- Plain bearing for a free wheel on an underwater pool robot, two to a wheel.
- Runs on a fixed, plain stainless axle of 8 mm.
- Datum: the thrust face, z = 0, with z into the hub.
- The hub's seat is 10.9 mm across from z = 1.5 to 6.8. A groove in it, 0.22 mm deep, is centred at z = 4.6.
- The thrust face runs against a 14.5 mm boss on one side of the wheel and a 12 mm washer on the other.
- At the washer's end the hub has a 14 mm recess, which limits the outside.
- About 100 N radially when the robot is set down on one wheel; about 30 rpm in use.
- Flushed by chlorinated water with fine sand, and never greased.
- It must stay in the hub without glue.
- 160,000 a year.

No grease and constant water call for a plastic that slides on stainless steel by itself. Acetal does, and it swells little. At 160,000 a year it is moulded.

The bore is 8.3 mm. The press in the hub closes it by 0.05 to 0.1 mm, which leaves 0.2 to 0.25 mm of play on the axle. That still lets water flush fine sand through instead of packing it in. The bore bears over 6.1 mm, so 100 N gives 100 / (8 × 6.1) = 2 MPa, a light load at 30 rpm.

The barrel is 11 mm across, a press of 0.1 mm in its seat. A ring 0.15 mm high at z = 4.6 snaps into the hub's groove, so the bush stays put if the press relaxes. The end is chamfered to start it.

A flange of 13.6 x 1.5 mm takes the side thrust and still enters the 14 mm recess. The same bush therefore fits both ends of the hub.

The model, in CadQuery:

```python
"""Wheel bush. z = 0 is the thrust face of its flange"""

import cadquery as cq

AXLE_D = 8
BUSH_D = 11
BUSH_L = 5
BUSH_FLANGE = 1.5
BEAD_Z, BEAD = 4.6, 0.15  # the ring that locks a bush in its hub


def bead(r, high, half):
    """The section of a bush's ring, or of its groove."""
    return [(r, BEAD_Z - half - 0.4), (r + high, BEAD_Z - half), (r + high, BEAD_Z + half), (r, BEAD_Z + half + 0.4)]


r, end = AXLE_D / 2 + 0.15, BUSH_FLANGE + BUSH_L
bush = (
    cq.Workplane("XZ")
    .polyline([
        (r + 0.4, 0),
        (6.8, 0),
        (6.8, BUSH_FLANGE),
        (BUSH_D / 2, BUSH_FLANGE),
        *bead(BUSH_D / 2, BEAD, 0.25),
        (BUSH_D / 2, end - 0.8),
        (BUSH_D / 2 - 0.4, end),
        (r, end),
        (r, 0.4),
    ])
    .close()
    .revolve(360, (0, 0, 0), (0, 1, 0))
)

result = bush
```
